At the end of a robot's wrist, this shell carries a force sensor on the last joint's output plug, which is 81.9 mm in diameter, stands 10 mm out from the joint, and has eight radial M3 threads 5.9 mm out, the first at 22.5°, and a 4 mm key pin at 0°, 5 mm out and 2 mm proud. A rubber band is stretched over these screws and seals them; it needs the first 10 mm from the joint, 1.4 mm deep, and a slide ring needs a gap of 1.2 mm between shell and joint. Measured outward from the joint, the sensor, 79.36 mm in diameter, lies between 32 and 42 mm and is held by ten M3 screws, the first at 0°, and a 3 mm pin at 18°, all on a 71.4 mm circle; from its hub a 63 mm tool plate runs on to 58.55 mm, must not touch the shell, and needs its last 6.5 mm free. An M8 x 0.5 electrical socket, with a cover plate on two M2 screws 22 mm apart, sits on the side at 270°, 23 mm out; up to 91 N m passes through, dust and splashes must stay out, and 1,000 are needed a year.

All the main seats are round and share one axis, so the shell is turned from thick 6061 tube. It is 90 mm outside, with a 79.4 mm bore for the sensor and a 5.3 mm wall.

The sensor rests on an inner rim 10 mm thick, deep enough for M3 threads of 6.5 mm. A moment of 91 N m pulls on the worst screw with 2 x 91 / (10 x 0.0357) = 510 N. The rim's bore is 63.6 mm, so the tool plate has 0.3 mm all round, which a soft ring in the plate can seal. The shell ends at 52.05 mm and leaves the plate's 6.5 mm free.

At the joint, a neck with a 2.6 mm wall takes eight countersunk screws, and a slot takes the key pin. A flat, milled 3 mm deep, seats the socket's cover plate and leaves 2.3 mm of wall for its fine thread.

The part in OpenSCAD (millimetres):

```openscad
// Tool housing. z = 0 is the joint's mouth, and outward is -z. Angles run anticlockwise from +x, seen from the joint.

$fn = 96;
eps = 0.01;

SLIP = 0.04;
KEY = 4;
KEY_FLOOR = -7.5;
DRAW = 0.04;  // a neck's countersinks lie so much nearer its shoulder than the threads, and draw the spigot home
TOOL_LENGTH = 116.55;
NECK_STEP = 1.4;
JOINT_GAP = 1.2;  // between a neck and the next housing, filled by the slide ring

// The small joint
r = 45;  // barrel
band = 10;
port_z = 58;
screw = 3;  // thread of the gear, output and band screws
screw_clearance = 3.4;
flange_r = 41;
band_screws = 8;
neck_r = r - NECK_STEP;
countersink = 2.24 * screw + 0.5;
band_screw_z = countersink / 2 + 0.5 - band;

TOOL_FACE = port_z - TOOL_LENGTH;
ISO_SPIGOT_R = 31.5;
ISO_SPIGOT = 6.5;
TOOL_ROOM_R = 39.7;
SENSOR_Z = -42;
SENSOR_RIM_R = 35.7;
SENSOR_PIN = 3;
SENSOR_RIM_SCREWS = 10;
TOOL_PLAY = 0.3;
SOCKET_Z = -23;
SOCKET_FLAT = 42;
SOCKET_LAND = [46, 14];
SOCKET_SCREW_X = 11;

// A hole up from z = 0, with a narrower drill hole beyond its full diameter.
module hole(d, depth, drill_d = 0, drill_depth = 0) {
    translate([0, 0, -eps]) {
        cylinder(d = d, h = depth + eps);
        if (drill_depth > depth)
            cylinder(d = drill_d, h = drill_depth + eps);
    }
}

// Countersunk holes round a neck, which the band covers.
module neck_holes() {
    for (k = [0 : band_screws - 1])
        rotate([0, 0, (k + 0.5) * 360 / band_screws])
            translate([neck_r, 0, band_screw_z - DRAW])
                rotate([0, -90, 0]) {
                    hole(screw_clearance, neck_r - flange_r + 0.5);
                    translate([0, 0, -eps])
                        cylinder(r1 = countersink / 2 + eps, r2 = 0.5, h = countersink / 2 - 0.5 + eps);
                }
}

// The slot in a neck's end that takes the spigot's dowel, so that the two fit one way only.
module key_slot() {
    length = neck_r - flange_r + KEY;
    width = KEY + SLIP;
    translate([(flange_r + neck_r - length) / 2, -width / 2, KEY_FLOOR])
        cube([length, width, -KEY_FLOOR]);
}

module tool_housing_section() {
    face = TOOL_FACE + ISO_SPIGOT;
    bore = ISO_SPIGOT_R + TOOL_PLAY;
    polygon([
        [bore, face + 0.3], [bore + 0.3, face],
        [r - 2, face], [r, face + 2],
        [r, -band],
        [neck_r, -band],
        [neck_r, -JOINT_GAP],
        [flange_r + 0.3, -JOINT_GAP], [flange_r, -JOINT_GAP - 0.3],
        [flange_r, -band],
        [TOOL_ROOM_R, -band],
        [TOOL_ROOM_R, SENSOR_Z],
        [bore + 0.8, SENSOR_Z], [bore, SENSOR_Z - 0.8]
    ]);
}

module sensor_holes() {
    // M3 threads
    for (k = [0 : SENSOR_RIM_SCREWS - 1])
        rotate([0, 0, k * 360 / SENSOR_RIM_SCREWS])
            translate([SENSOR_RIM_R, 0, SENSOR_Z])
                rotate([180, 0, 0])
                    hole(3, 6.5, 2.5, 8);
    // reamed pin hole
    rotate([0, 0, 180 / SENSOR_RIM_SCREWS])
        translate([SENSOR_RIM_R, 0, SENSOR_Z])
            rotate([180, 0, 0])
                hole(SENSOR_PIN, 5, SENSOR_PIN - 0.2, 6);
}

module socket() {
    translate([-SOCKET_LAND[0] / 2, -SOCKET_FLAT - 4, SOCKET_Z - SOCKET_LAND[1] / 2])
        cube([SOCKET_LAND[0], 4, SOCKET_LAND[1]]);
    translate([0, -SOCKET_FLAT, SOCKET_Z])
        rotate([-90, 0, 0]) {
            hole(8, 3);
            for (x = [-SOCKET_SCREW_X, SOCKET_SCREW_X])
                translate([x, 0, 0])
                    hole(2, 4.5);
        }
}

difference() {
    rotate_extrude($fn = 360)
        tool_housing_section();
    socket();
    sensor_holes();
    neck_holes();
    key_slot();
}
```
